- Carries the roll motion of a robot's forearm from a reducer to the forearm's collar, and leads the wrist's cables into the forearm.
- Datum: the reducer's output face. It has a 14 mm centring bore, eight M6 threads on a 32 mm circle and a 4 mm dowel hole 23.5 mm off-axis, midway between two threads.
- Collar's seat, 158.5 mm away: a recess 74 x 3 mm, six 5.5 mm holes and a 4 mm dowel hole on a 64 mm circle, and a 40 mm opening. The dowel hole is midway between two of the six; seen from the collar, the reducer's dowel hole lies 22.5 degrees anticlockwise from it.
- The cables, a bundle about 14 mm thick, wind round the shaft. Between 60 and 130 mm from the datum their coil closes to 66 mm inside diameter at one end of travel. They leave along the axis, through the collar.
- 180 degrees each way; peak torque 74 N m. Bending at the collar is 90 N m at rest; allow three times that for braking.
- Enclosed and dry. 400 a year.

The cables decide the shape: the shaft must be slim outside, hollow inside and open at one side. I turn it from C45, 56 mm outside and 44 inside. That leaves 5 mm to the coil at its tightest.

A 26 mm window, centred 125 mm from the reducer, takes the bundle in with room for a grommet. Just before it a milled flat with an M4 thread holds a cable clip, so the coil's moving end can't pull at the window.

The window is the weakest section. Its modulus is about 6.2 cm³, and 210 N m of the 270 reaches it: 34 MPa, which is little for this steel.

The reducer end keeps a 10 mm floor for the eight M6 screws, which a long key reaches down the bore. The other end grows to a flange 74 mm across and 15 thick, with six M5 threads. A dowel at each end fixes the angle.

The model, in build123d:

```python
"""J4 shaft."""

import math
from typing import NamedTuple
from build123d import *

ELBOW_RISE = 155  # J3 to J4
PITCH = {3: 0.5, 4: 0.7, 5: 0.8, 6: 1, 8: 1.25, 10: 1.5}
CLEAR = {3: 3.4, 4: 4.5, 5: 5.5, 6: 6.6, 8: 9, 10: 11}
SLIP = 0.02  # off a spigot that centres in an H7 seat
PLAY = 0.1  # off a spigot that only guides a flange, which its screws hold
FLOAT = 0.5  # end play of a dowel, and of a bearing that shares its shaft with a reducer's crossed rollers
WAYS = {"+X": (1, 0, 0), "-X": (-1, 0, 0), "+Y": (0, 1, 0), "-Y": (0, -1, 0), "+Z": (0, 0, 1), "-Z": (0, 0, -1)}
HERE = Location()


def on(way, x=0, y=0, z=0):
    """A place on a face that looks that way."""
    return Plane((x, y, z), x_dir=(0, 1, 0) if way[1] == "X" else (1, 0, 0), z_dir=WAYS[way]).location


def up(place, height):
    return place * Pos(0, 0, height)


def flip(place):
    return place * Rot(180, 0, 0)


def ring(place, circle, count, start=0):
    return [place * Rot(0, 0, start + 360 * k / count) * Pos(circle / 2, 0, 0) for k in range(count)]


def polar(place, radius, angle):
    return place * Rot(0, 0, angle) * Pos(radius, 0, 0)


def spun(profile, place=HERE):
    """A body of revolution through (radius, height) points."""
    with BuildPart() as body:
        with BuildSketch(Plane.XZ):
            Polygon(*profile, align=None)
        revolve(axis=Axis.Z)
    return place * body.part


def stepped(*steps):
    """The (radius, height) points of a row of (diameter, from, to) steps; a fourth and fifth size chamfer its ends."""
    points = []
    for d, low, high, *ends in steps:
        a, b = (*ends, 0, 0)[:2]
        points += [(d / 2 - a, low), (d / 2, low + abs(a))] if a else [(d / 2, low)]
        points += [(d / 2, high - abs(b)), (d / 2 - b, high)] if b else [(d / 2, high)]
    return points


def turned(outside, inside=(), place=HERE):
    """A round piece from its outside and inside steps; a negative chamfer opens a bore's mouth."""
    out = stepped(*outside)
    bore = stepped(*inside) if inside else [(0, out[0][1]), (0, out[-1][1])]
    return spun(out + bore[::-1], place)


def slab(place, outline, height, corner=0, taper=0):
    """An outline with rounded corners, drawn along a place's z."""
    with BuildPart() as body:
        with BuildSketch() as section:
            Polygon(*outline, align=None)
            if corner:
                fillet(section.vertices(), corner)
        extrude(amount=height, taper=taper)
    return place * body.part


def oblong(x0, x1, y0, y1):
    return [(x0, y0), (x1, y0), (x1, y1), (x0, y1)]


def block(x0, x1, y0, y1, z0, z1, corner=0, taper=0):
    return slab(Pos(0, 0, z0), oblong(x0, x1, y0, y1), z1 - z0, corner, taper)


class Cut(NamedTuple):
    """A feature at each of its spots; a spot's z looks out of the metal."""
    kind: str
    spots: list
    size: object  # a diameter, or length, width and corner radius
    depth: float
    rough: float = 0  # diameter that is open before the cut
    through: bool = False
    pitch: float = 0
    lead: float = 0  # chamfer at the mouth


def drilled(spots, d, depth):
    return Cut("drill", spots, d, depth, through=True)


def reamed(spots, d, depth, through=False):
    return Cut("ream", spots, d, depth, through=through)


def tapped(spots, m, depth, through=False, pitch=0):
    return Cut("tap", spots, m, depth, through=through, pitch=pitch or PITCH[m])


def bored(spot, d, depth, rough=0, lead=0, through=False):
    return Cut("bore", [spot], d, depth, rough, through, lead=lead)


def pocketed(spots, size, depth):
    return Cut("pocket", spots, size, depth)


def tap_drill(cut):
    """Diameter and full depth of the hole under a thread."""
    return round((cut.size - cut.pitch) * 20 + 0.01) / 20, cut.depth + (0 if cut.through else 3 * cut.pitch)


def drill_point(d):
    return d / 2 / math.tan(math.radians(70))


def cutter(cut):
    """The metal that one feature takes away."""
    if cut.kind in ("keyseat", "notch"):
        with BuildPart() as seat:
            with BuildSketch():
                SlotOverall(*cut.size[:2])
            extrude(amount=-cut.depth)
        return seat.part
    if isinstance(cut.size, tuple):
        length, width, corner = cut.size
        low, high = (0, cut.depth + 1) if cut.kind == "face" else (-cut.depth, 0)
        return block(-length / 2, length / 2, -width / 2, width / 2, low, high, corner)
    r = cut.size / 2
    if cut.kind == "face":
        return spun(oblong(0, r, 0, cut.depth + 1))
    if cut.kind == "back":
        return spun(oblong(cut.rough / 2, r, -cut.depth, 0))
    if cut.kind == "cone":
        return spun([(0, 0), (r, 0), (0, -r)])
    if cut.kind in ("tap", "ream") and not cut.through:
        core, depth = tap_drill(cut) if cut.kind == "tap" else (cut.size - 0.2, cut.depth + 1.5)
        return spun([(0, 0), (r, 0), (r, -cut.depth), (core / 2, -cut.depth), (core / 2, -depth), (0, -depth - drill_point(core))])
    mouth = [(r + cut.lead, 0), (r, -cut.lead)] if cut.lead else [(r, 0)]
    return spun([(0, 0), *mouth, (r, -cut.depth), (0, -cut.depth)])


def machine(cuts):
    """Takes the features out of the part that is being built."""
    for cut in cuts:
        tool = cutter(cut)
        add([spot * tool for spot in cut.spots], mode=Mode.SUBTRACT)


class Bearing(NamedTuple):
    bore: float
    outside: float
    width: float
    balls: int
    floats: bool = False  # the outer ring may slide in its seat; the balls are drawn with the ring that is held


PILOT_DEPTH = 3


class StrainWave(NamedTuple):
    flange: float
    thickness: float
    body: float
    out: float
    circle: float
    screw: int
    output: float
    output_circle: float
    output_screw: int
    output_count: int
    centre: float  # pilot bore in the output
    ratio: int
    dowel_radius: float  # on the output
    bearing: Bearing  # of the input, in the housing's cap
    shoulder: float = 0  # the input shaft's shoulder and its tip, behind the cap
    stub: float = 0
    sink: float = 0  # of the case's screws


ROLL_GEAR = StrainWave(93, 12, 72, 26, 82, 5, 56, 32, 6, 8, 14, 80, 23.5, Bearing(25, 37, 7, 14))  # size 20
WAVE_DOWEL = 4
WAVE_DOWEL_DEPTH = 5


def output_holes(gear, place):
    return ring(place, gear.output_circle, gear.output_count)


def output_dowel(gear, place):
    return polar(place, gear.dowel_radius, 180 / gear.output_count)


def wave_dowel_hole(spot):
    return reamed([spot], WAVE_DOWEL, WAVE_DOWEL_DEPTH + 0.5)


BARREL_FRONT = 196
BARREL = on("+X", z=ELBOW_RISE)  # z along J4
J4_SEAT = up(BARREL, 1)
ROLL_BEARING = Bearing(100, 125, 13, 24, floats=True)
SHAFT_START = J4_SEAT.position.X + ROLL_GEAR.out
COLLAR_START = BARREL_FRONT - FLOAT - ROLL_BEARING.width
SHAFT_LENGTH, SHAFT_D, SHAFT_BORE, SHAFT_FLOOR = COLLAR_START + PILOT_DEPTH - SHAFT_START, 56, 44, 10
SHAFT_FLANGE, SHAFT_FLANGE_T, SHAFT_CIRCLE, WINDOW_D = 74, 15, 64, 26
ROLL_SHAFT = ([(ROLL_GEAR.centre - SLIP, -3, 0, 0.4), (SHAFT_D, 0, SHAFT_LENGTH - SHAFT_FLANGE_T, 0.5), (SHAFT_FLANGE - PLAY, SHAFT_LENGTH - SHAFT_FLANGE_T, SHAFT_LENGTH, 0.5, 0.5)],
              [(0, -3, SHAFT_FLOOR), (SHAFT_BORE, SHAFT_FLOOR, SHAFT_LENGTH, 0, -1)])
SHAFT_WINDOW, SHAFT_CLIP = on("+Y", 0, SHAFT_D / 2, 125), on("-X", 1.5 - SHAFT_D / 2, 0, 105) * Rot(0, 0, -90)
ROLL_SHAFT_CUTS = [
    drilled(output_holes(ROLL_GEAR, on("-Z")), CLEAR[6], SHAFT_FLOOR),
    wave_dowel_hole(flip(output_dowel(ROLL_GEAR, HERE))),
    tapped(ring(Pos(0, 0, SHAFT_LENGTH), SHAFT_CIRCLE, 6, 30), 5, SHAFT_FLANGE_T, through=True),
    wave_dowel_hole(Pos(SHAFT_CIRCLE / 2, 0, SHAFT_LENGTH)),
    bored(SHAFT_WINDOW, WINDOW_D, 11, through=True),
    pocketed([SHAFT_CLIP * Pos(9, 0, 1.5)], (34, 13, 4), 1.5),
    tapped([SHAFT_CLIP], 4, 5, through=True),
]
steps = ROLL_SHAFT
cuts = ROLL_SHAFT_CUTS

with BuildPart() as piece:
    add(turned(*steps))
    machine(cuts)

result = piece.part
```
